Job: a double gear that passes drive from a servo's motor pinion to the next wheel, spinning free on a fixed Ø1 mm m6 steel pin. Z 0 is 0.05 mm above the thrust face it rests on.

- Input, on the −X side, 5.5 mm away, Z −0.15 to 1.25: 9 teeth, module 0.2, shift +0.45, tip R1.18, flanks down to R0.83. Reduction 46:9.
- Output, on the +X side, 5.5 mm away, Z 0.9 to 2.35: a wheel of 36 teeth, module 0.25, shift −0.75, tip R4.61. Reduction 36:8.

All teeth have a 22.5° pressure angle. Another gear turns above Z 2.55. The surrounding wall is at R4.83.

At stall the input mesh carries 1.6 N and the output mesh 6.5 N, for seconds; running speed is 3,700 rpm. It is greased, in air from dry to damp, and must never bind. Teeth can be held to 0.02 mm. 500,000 a year.

Binding in damp air is the main risk, since nylon grows by 0.5 to 0.8 % in room air alone. On this wheel that would be up to 0.037 mm of radius. The 46-tooth wheel is moulded small, with a shift of −0.75 and a tip of R4.68. It starts with 0.05 mm of backlash.

That is not enough for a nylon wheel in lasting damp. Near 90 % humidity plain PA6 grows by about 1.5 %. With the motor's pinion of nylon too, that is 0.083 mm over the 5.5 mm between the shafts, and takes 0.068 mm of backlash: a nylon gear would bind by about 0.02 mm. So the gear is moulded in acetal, which grows by about 0.2 % and yields at about 60 MPa. The wheel then grows by 0.009 mm at its 4.6 mm pitch radius, and the motor's nylon pinion by 0.014 mm at its 0.9 mm. Together they take 0.019 mm of backlash, and about 0.03 mm is left in the damp.

Acetal carries the load: about 36 MPa at the pinion's roots, by estimate, against 60 MPa yield. In the root rounds the stress is about 1.6 times that, or 58 MPa: a stall all but yields the surface, so it must stay short.

The wheel is 0.7 mm thick, which leaves 0.2 mm under the next wheel. The 8-tooth pinion has a shift of +0.6 for thicker roots and flanks down to R0.93. The whole gear is 2.5 mm high, 0.05 mm short of the gear above.

The bore is 1.02 mm. Wheel and pinion are moulded in one through three pin gates round the hub, each in a 0.2 mm deep well so that its stub can't rub on the case.

The part in build123d (millimetres):

```python
"""First gear, moulded in acetal: nylon would bind in lasting damp."""

import math
from build123d import *

RUN_PLAY = 0.02
LEAD_IN = 0.1
END_PLAY = 0.05
CLEAR = 0.15  # from the case's floor to the gear's underside
PRESSURE_ANGLE, FLANK_STEPS = 22.5, 4
WHEEL_1 = (0.2, 46, -0.75, 4.68, 4.37)
PINION_1 = (0.25, 8, 0.6, 1.36, 0.93)
FACE_1 = 0.7
FACE_2 = 1.45
WHEEL_GAP = 0.2
FLOOR_Z = 13.5
GEAR_1_Z = FLOOR_Z + CLEAR
GEAR_2_Z = GEAR_1_Z + FACE_1 + WHEEL_GAP
GEAR_3_Z = GEAR_2_Z + FACE_2 + WHEEL_GAP
GATES, GATE_RING_R, GATE_D, GATE_STUB = 3, 2.1, 0.4, 0.1  # pin gates round each gear's hub
GATE_WELL_D, GATE_WELL_DEPTH = 1.0, 0.2  # their stubs stay inside these wells
PIN_D = 1.0


def level(z):
    return Plane.XY.offset(z)


def polar(r, degrees):
    return r * math.cos(math.radians(degrees)), r * math.sin(math.radians(degrees))


def edges_at(part, z):
    return part.edges().filter_by(lambda e: abs(e.bounding_box().min.Z - z) < 1e-4 and abs(e.bounding_box().max.Z - z) < 1e-4)


def mouth_at(part, z, d):
    return edges_at(part, z).filter_by(GeomType.CIRCLE).filter_by(lambda e: abs(e.radius - d / 2) < 0.005)


def gear_outline(z, gear):
    """Involute teeth with full rounds at their roots, the first one on +X."""
    module, teeth, shift, tip, foot = gear
    alpha, step = math.radians(PRESSURE_ANGLE), 360 / teeth
    base = module * teeth / 2 * math.cos(alpha)
    at_base = (math.pi / 2 + 2 * shift * math.tan(alpha)) / teeth + math.tan(alpha) - alpha
    first, last = (math.acos(min(base / r, 1)) for r in (foot, tip))
    slopes = [first + (last - first) * k / FLANK_STEPS for k in range(FLANK_STEPS + 1)]
    flank = [(base / math.cos(slope), math.degrees(at_base - math.tan(slope) + slope)) for slope in slopes]  # radius, and half the tooth's angle there
    with BuildSketch(level(z)) as outline:
        with BuildLine():
            for middle in (k * step for k in range(teeth)):
                back, front, following = ([polar(r, centre + side * half) for r, half in flank] for centre, side in ((middle, -1), (middle, 1), (middle + step, -1)))
                Spline(*back)
                Line(back[-1], front[-1])
                Spline(*front)
                TangentArc(front[0], following[0], tangent=polar(-1, middle + flank[0][1] - math.degrees(first)))
        make_face()
    return outline.sketch


def gate_places():
    return [polar(GATE_RING_R, 180 + k * 360 / GATES) for k in range(GATES)]


def gate_wells():
    """The wells in a gear's underside, each with the stub of its gate."""
    with BuildPart() as wells:
        with Locations(*gate_places()):
            Cone(GATE_WELL_D / 2, GATE_WELL_D / 2 - GATE_WELL_DEPTH / 2, GATE_WELL_DEPTH, align=(Align.CENTER, Align.CENTER, Align.MIN))
        with Locations(*[(x, y, GATE_WELL_DEPTH) for x, y in gate_places()]):
            Cylinder(GATE_D / 2, GATE_STUB, align=(Align.CENTER, Align.CENTER, Align.MAX), mode=Mode.SUBTRACT)
    return wells.part


wheel = WHEEL_1
face = FACE_1
pinion = PINION_1
height = GEAR_3_Z - GEAR_1_Z - END_PLAY
shaft = PIN_D

with BuildPart() as gear:
    extrude(gear_outline(0, wheel), face)
    extrude(gear_outline(face, pinion), height - face)
    Hole((shaft + RUN_PLAY) / 2)
    chamfer(mouth_at(gear, 0, shaft + RUN_PLAY), LEAD_IN)
    add(gate_wells(), mode=Mode.SUBTRACT)

result = gear.part
```
